- Sits between the glass barrel of a drain valve and the phenolic bonnet screwed over its end. It centres the bonnet on the barrel, steadies the valve's spindle and stops the sliding core at full opening.
- Datum: the barrel's ground end face, 44 mm across.
- Into the glass: a 27 mm bore, widened over its last 2 mm. When shut, the core's flat end, 26.6 mm across, lies 15.5 mm inside. It must stop after 10.5 mm of travel.
- Into the bonnet: a bore 27 mm across at its mouth and 26.8 mm at 3 mm depth.
- On the axis: an 8 mm steel spindle that turns and slides.
- Three screws outside the barrel press the bonnet on with 1,500 N. At full opening the core may push with 500 N.
- Room: 56 mm across, inside the screws.
- 500 a year, for use from 5 to 80 °C near water and ethanol.

Glass and phenolic are both brittle, and a steel spindle has to run between them without grease. PTFE cushions the first two and slides on the third. It is turned from bar, because it cannot be moulded from a melt.

A 44 mm flange, 5 mm thick, covers the glass face. Under 1,500 N it sees about 2 MPa on some 750 mm². PTFE creeps slowly at that, so the screws need some spring to follow it.

A 26.7 mm spigot on each side does the centring. In the glass it has 0.3 mm of play. From 20 to 80 °C it grows by about 26.7 × 0.00013 × 60 = 0.2 mm, so it does not press on the glass.

The spigot on the glass side is 5 mm long, because the core's end must stop 5 mm inside the barrel. A push of 500 N there shears the flange's root by only 500 / (π × 26.7 × 5) = 1.2 MPa. The other spigot reaches 3 mm into the bonnet. The 8.2 mm hole leaves the spindle 0.2 mm, over a length of 13 mm.

CAD program (CadQuery, mm):

```python
"""Guide. Its spigots centre the bonnet on the glass bore."""

import cadquery as cq

GLASS_WALL = 4
BARREL_R = 17.5
LIP_R = 22
BORE_R = BARREL_R - GLASS_WALL
GUIDE_T = 5
ROD_D = 8
ROD_BORE, SPIGOT_R, SPIGOT_UP, SPIGOT_DOWN = ROD_D + 0.2, BORE_R - 0.15, 3, 5

result = (
    cq.Workplane("XY")
    .circle(LIP_R)
    .extrude(GUIDE_T)
    .union(
        cq.Workplane("XY", origin=(0, 0, -SPIGOT_DOWN))
        .circle(SPIGOT_R)
        .extrude(SPIGOT_DOWN + GUIDE_T + SPIGOT_UP)
    )
    .cut(
        cq.Workplane("XY", origin=(0, 0, -SPIGOT_DOWN))
        .circle(ROD_BORE / 2)
        .extrude(SPIGOT_DOWN + GUIDE_T + SPIGOT_UP)
    )
)
```
